The crew loads a multicopter's cargo box through this door, then checks the lashings through it. Take the middle of the box's 582 mm side and its underside as datum. Two corner posts leave an opening from x = −261 to 261 mm. Behind it the door can rest on a floor rail, up to 30 mm high, and on a strip from x = 249 outward, both 3 mm behind the posts' outer face. The hinge pin is at x = −260, and its leaf has M5 holes at x = −249, at heights of 38, 146, 254 and 362 mm. A quarter-turn latch with a 19 mm threaded body, 16 mm over its flats, goes at x = 222, height 212. The hangers beside the opening reach down to 392 mm. It opens outward by 159°. Ten a year, for outdoor use.

The strip and rail lie 3 mm back, so a 3 mm panel shuts flush with the posts and leaves no side edge for the propeller wash to catch. I rout it from clear polycarbonate, which lets the crew see in and weighs about 0.7 kg. The sheet must be UV-protected on both faces, since plain polycarbonate yellows and turns brittle outdoors.

It is 518 mm wide, with 2 mm to each post, and runs from 10 to 376 mm in height. The lower edge laps the rail by 20 mm and the free edge laps the strip by 10 mm, so it is stopped on two sides when shut. The top edge passes 16 mm under the hangers as the door swings. Nothing backs it when shut, so the wash can still catch it and bow the sheet between hinge and latch; watch it for flutter in the first hover.

The latch hole is a 19.8 mm circle with two flats 16.8 mm apart, which stop the latch body from turning with the handle. Its inner corners are rounded, as a router leaves them and as polycarbonate needs against cracking. At 3.5 mm radius they clear the corners of the latch body by 0.24 mm. A 19.4 mm circle with flats 16.4 mm apart would leave only 0.03 mm there, which is finer than routing holds, and a body forced in would strain the sheet. The hinge holes are 6.5 mm for M5, with room for the sheet to grow along the metal leaf.

The model, in FreeCAD:

```python
"""Box door. Flush between two posts; it shuts on the rail and the strike. y is the height above the box's underside."""

import math

import FreeCAD as App
import Part
from FreeCAD import Vector

BOX_L = 582
BOX_H = 424
ANGLE_W, ANGLE_T = 30, 3
WALL_T = 3
WALL_PLAY = 1
WALL_HOLE = 6.5  # M5, with room for the pane to expand
BOX_SCREW_IN = 20
WALL_SCREW_Z = (50, 158, 266, 374)
DOOR_Z = (10, 376)
DOOR_GAP = 2
HINGE_STAGGER = 12
STRIKE_W = 35
LATCH_D = 19
LATCH_FLATS = 16
LATCH_PLAY = 0.8  # lets the latch body's sharp corners clear the hole's rounded ones
CAM_L = 35
CAM_LAP = 8
DOOR_W = BOX_L - 2 * (ANGLE_W + DOOR_GAP)
HINGE_X = -(DOOR_W + DOOR_GAP) / 2
HINGE_SCREW_X = ANGLE_W - BOX_SCREW_IN + DOOR_GAP / 2
STRIKE_X = BOX_L / 2 - ANGLE_T - WALL_T - WALL_PLAY - STRIKE_W  # its free edge
LATCH_AT = (STRIKE_X + CAM_LAP - CAM_L, BOX_H / 2)
HINGE_HOLES = {-1: WALL_SCREW_Z, 1: [z - HINGE_STAGGER for z in WALL_SCREW_Z]}  # in the leaf on the post, and on the door
DOOR_HOLES = [(HINGE_X + HINGE_SCREW_X, z) for z in HINGE_HOLES[1]]


def round_corners(shape, radius):
    """Fillet the upright edges of a plate."""
    return shape.makeFillet(radius, [e for e in shape.Edges if e.BoundBox.ZLength > WALL_T / 2])


door = Part.makeBox(DOOR_W, DOOR_Z[1] - DOOR_Z[0], WALL_T, Vector(-DOOR_W / 2, DOOR_Z[0], 0))
door = round_corners(door, 3)

# latch hole: a circle with two flats
r = (LATCH_D + LATCH_PLAY) / 2
h = (LATCH_FLATS + LATCH_PLAY) / 2
w = math.sqrt(r**2 - h**2)
outline = Part.Wire([
    Part.Arc(Vector(w, -h, 0), Vector(r, 0, 0), Vector(w, h, 0)).toShape(),
    Part.LineSegment(Vector(w, h, 0), Vector(-w, h, 0)).toShape(),
    Part.Arc(Vector(-w, h, 0), Vector(-r, 0, 0), Vector(-w, -h, 0)).toShape(),
    Part.LineSegment(Vector(-w, -h, 0), Vector(w, -h, 0)).toShape(),
])
cutout = round_corners(Part.Face(outline).extrude(Vector(0, 0, WALL_T)), 3.5)
cutout.translate(Vector(*LATCH_AT, 0))

holes = [Part.makeCylinder(WALL_HOLE / 2, WALL_T, Vector(x, y, 0)) for x, y in DOOR_HOLES]
door = door.cut([cutout] + holes)

result = door
Part.show(result)
```
